An electronics cabinet stands behind a grill, in steam and fat, and needs a top; 150 a year. Measure from the cabinet's front left corner. Its walls are 183 mm apart over their outsides from left to right and 293 mm from front to rear. A 40 mm square post with 6 mm corner radii rises through the cabinet, centred 151.5 mm to the right and 271.5 mm to the rear, and goes on well above it. The cabinet's rear wall, 1.5 mm thick, lies against the post. The finished cabinet is lowered over this post. The door at the left has a lip that laps 12 mm inward, 1 mm above this part.

Water must stay out, yet the cabinet has to slide down over a tall post. I keep the roof flat, so the door's lip can pass over it, and laser-cut it from 1.5 mm stainless steel 304 to the cabinet's full outline of 183 x 293 mm. It is welded to the tops of the walls.

The post's opening is 41 mm square with 6.5 mm corners, 0.5 mm clear at the front, left and right. That is enough to lower the cabinet, and narrow enough to close with a bead of sealant afterwards.

The opening would leave a strip only 1 mm wide at the rear edge, which would burn or bend. I cut it away over 35 mm, so the opening runs out to the rear there. The top of the rear wall closes this notch from below, and the bead of sealant runs on over it. The outer corners have a 3 mm radius.

The model, in CadQuery:

```python
"""Cabinet roof. x runs right, y to the rear, z up; the cabinet's front left corner lies at x 18, y 428, and the roof's underside at z 920.5."""

import cadquery as cq

SKIN = 1.5
BACK = 719.5  # the post's rear face, which the cabinet's rear wall lies against
TRACK_X = 189.5
TRACK_T = 10
TRACK_X1 = TRACK_X + TRACK_T
POST = 40
POST_WALL = 4
POST_X, POST_Y = TRACK_X - POST / 2, BACK - POST / 2
CABINET_X0 = 18
CABINET_X1 = TRACK_X1 + SKIN
CABINET_Y0 = 428
CABINET_TOP = 922


def block(x0, x1, y0, y1, z0, z1):
    return cq.Workplane("XY", origin=(x0, y0, z0)).box(x1 - x0, y1 - y0, z1 - z0, centered=False)


def cabinet_deck(z):
    """The sheet; it clears the post by 0.5 at the front and sides."""
    x0, x1, y0, y1 = CABINET_X0, CABINET_X1, CABINET_Y0, BACK + SKIN
    sheet = block(x0, x1, y0, y1, z, z + SKIN).edges("|Z").fillet(3)
    window = (
        cq.Workplane("XY", origin=(POST_X, POST_Y, z))
        .box(POST + 1, POST + 1, 4 * SKIN)
        .edges("|Z")
        .fillet(1.5 * POST_WALL + 0.5)
    )
    half = POST / 2 - 2.5
    notch = block(POST_X - half, POST_X + half, POST_Y, y1, z, z + SKIN)
    return sheet.cut(window).cut(notch)


roof = cabinet_deck(CABINET_TOP - SKIN)

result = roof
```
